In a servo's gearbox this wheel takes the third reduction, 4:1, and turns the last pinion.
- Driver: 11 teeth, module 0.8, 20°, profile shift +0.35, on an axis 22 mm away, with 4.5 mm of face.
- Seat: the last pinion's hardened spigot, 8.02 mm across and 4 mm long, with a straight knurl 0.1 mm higher. The wheel goes on up to the pinion's teeth.
- A bush's flange lies 0.1 mm beyond the spigot's free end and reaches under the wheel's rim. Keep at least 0.3 mm clear of it.
- A 12 mm collar turns on an axis 25 mm away, level with the wheel.
- Torque: 5.3 N·m at the peak, at up to 80 rpm; greased. Make 3,000 a year.

Four times 11 gives 44 teeth, shifted −0.35 to suit the driver. The tips are 36.24 mm across and pass the neighbouring collar by 0.9 mm.

The width is a compromise between tooth load and the bush under the rim. At 3.5 mm, half a millimetre of the spigot stays free as a hub, so the wheel runs 0.6 mm above the flange. The driver's teeth are wider and cover the whole face.

The tooth load is 1.46 N·m at the driver over 4.4 mm, about 330 N. I estimate 1,570 MPa on the flanks, beyond steel at bar hardness, so the wheel is 16MnCr5, turned, hobbed and case-hardened.

A hard bore would refuse the spigot's knurl. It is therefore ground to 8 mm after hardening, through the case into the tougher core, where the knurl can bite. Both mouths have a 0.3 mm lead-in for pressing.

CAD program (FreeCAD, mm):

```python
"""Third wheel."""

import math
import FreeCAD as App
import Part
from FreeCAD import Vector


def polar(radius, angle):
    return Vector(radius * math.cos(math.radians(angle)), radius * math.sin(math.radians(angle)), 0)


STAGE_3 = (0.8, 11, 44)
PRESSURE_ANGLE = 20
SHIFT = 0.35  # plus on pinions, minus on wheels
BACKLASH = 0.025  # off each gear's tooth; teeth and bearings together leave 0.5 degrees at the output, which the sensor sees
THIRD_WHEEL_W = 3.5
THIRD_SEAT_D = 8
LEAD_IN = 0.3


def turned(*points):
    """A solid of revolution about Z through (radius, z) points."""
    corners = [Vector(r, 0, z) for r, z in points]
    profile = Part.Face(Part.makePolygon(corners + corners[:1]))
    return profile.revolve(Vector(0, 0, 0), Vector(0, 0, 1), 360)


def bore(d, start, end, lead_start=LEAD_IN, lead_end=0.0):
    """The room of a hole along Z, with a lead-in at either mouth."""
    way, r = math.copysign(1, end - start), d / 2
    first = [(r + lead_start, start), (r, start + way * lead_start)] if lead_start else [(r, start)]
    last = [(r, end - way * lead_end), (r + lead_end, end)] if lead_end else [(r, end)]
    return turned((0, start), *first, *last, (0, end))


def wheel_of(stage):
    return stage[0], stage[2], -SHIFT


def tip_diameter(module, teeth, shift):
    return module * (teeth + 2 + 2 * shift)


def toothed(module, teeth, shift):
    """An involute outline with round roots and a tooth on +X."""
    alpha, pitch = math.radians(PRESSURE_ANGLE), 360 / teeth
    base, tip = module * teeth / 2 * math.cos(alpha), tip_diameter(module, teeth, shift) / 2
    root = tip - 2.25 * module
    foot = root + 0.22 * module
    start = max(base, foot)

    def half_angle(r):
        roll = math.acos(min(base / r, 1))
        return math.degrees((math.pi / 2 + 2 * shift * math.tan(alpha) - BACKLASH / module) / teeth + math.tan(alpha) - alpha - math.tan(roll) + roll)

    radii = [start + (tip - start) * (k / 5) ** 1.5 for k in range(6)]

    def flank(middle, side):
        """The edges of one side of a tooth, from the foot to the tip."""
        edges = []
        if foot < start:
            angle = middle + side * half_angle(start)
            edges.append(Part.LineSegment(polar(foot, angle), polar(start, angle)).toShape())
        curve = Part.BSplineCurve()
        curve.interpolate([polar(r, middle + side * half_angle(r)) for r in radii])
        edges.append(curve.toShape())
        return edges

    edges = []
    for middle in (k * pitch for k in range(teeth)):
        edges += flank(middle, -1)
        edges.append(Part.Arc(polar(tip, middle - half_angle(tip)), polar(tip, middle), polar(tip, middle + half_angle(tip))).toShape())
        edges += flank(middle, 1)[::-1]
        edges.append(Part.Arc(polar(foot, middle + half_angle(start)), polar(root, middle + pitch / 2), polar(foot, middle + pitch - half_angle(start))).toShape())
    return Part.Face(Part.Wire(edges))


gear = wheel_of(STAGE_3)
width = THIRD_WHEEL_W
seat = THIRD_SEAT_D

part = toothed(*gear).extrude(Vector(0, 0, width))
part = part.cut(bore(seat, 0, width, LEAD_IN, LEAD_IN))

result = part
Part.show(result)
```
